- Centres a servo in the sheet-metal frame of a robot's head, so that the pinion on its other end keeps its distance from a fixed gear.
- Frame: aluminium 3.04 mm thick, with a reamed 23 mm hole. The part stays in that hole for life.
- Servo: a steel idler disc, 20 mm across, stands 4 mm out of the case and turns inside the part. The case lies flat on the frame.
- Motion: back and forth, at most 135°/s.
- Load: as an upper bound, the whole tooth force of 270 N.
- No lubrication in service; dry rooms.
- 500 a year.

Steel running straight on the edge of a thin aluminium hole would wear it, and the gears would drift apart. A plain ring of acetal runs dry on steel and can be turned from bar in one clamping.

The fits are the whole design. Outside it measures 23.08 mm, so it presses into the 23 mm hole with 0.08 mm of squeeze and needs no glue. A thin ring passes that squeeze on to its bore, so I bore it 20.14 mm: pressed in, it closes to about 20.06 mm. The 20 mm idler then has 0.06 mm of running play, enough to turn freely and little enough for the gears.

It is 3 mm long, just under the sheet's thickness, so it can't hold the servo's case off the frame. A 0.3 mm chamfer at one end eases both edges there. Even the full 270 N, on the 2.7 mm that the chamfer leaves, gives only 270/(20 × 2.7) = 5 MPa, which acetal bears. At the top rubbing speed of 24 mm/s that would make 5 × 0.024 = 0.12 MPa·m/s, a little over the 0.1 or so that plain acetal stands for long when dry. But the servo gives its peak force at a standstill. On the move, its rated 1.6 N m at the pinion's pitch radius of 18 mm puts 1600/(18 × cos 20°) = 95 N on the teeth, so the bush sees 1.8 MPa and 0.04 MPa·m/s, under half that limit.

CAD program (build123d, mm):

```python
"""Idler bush."""

from build123d import *

IDLER_BUSH, IDLER_BUSH_L = (20.14, 23, 0.08), 3  # centres the turn servo in the head frame: bore, seat, and how much larger it is than that; pressed in, its bore closes by as much
LOW = (Align.CENTER, Align.CENTER, Align.MIN)


def sleeve(bore, outside, long):
    with BuildPart() as ring:
        Cylinder(outside / 2, long, align=LOW)
        Hole(bore / 2)
    return ring.part


bore, seat, tight = IDLER_BUSH
with BuildPart() as bush:
    add(sleeve(bore, seat + tight, IDLER_BUSH_L))
    chamfer(bush.edges().filter_by(GeomType.CIRCLE).group_by(Axis.Z)[-1], 0.3)

result = bush.part
```
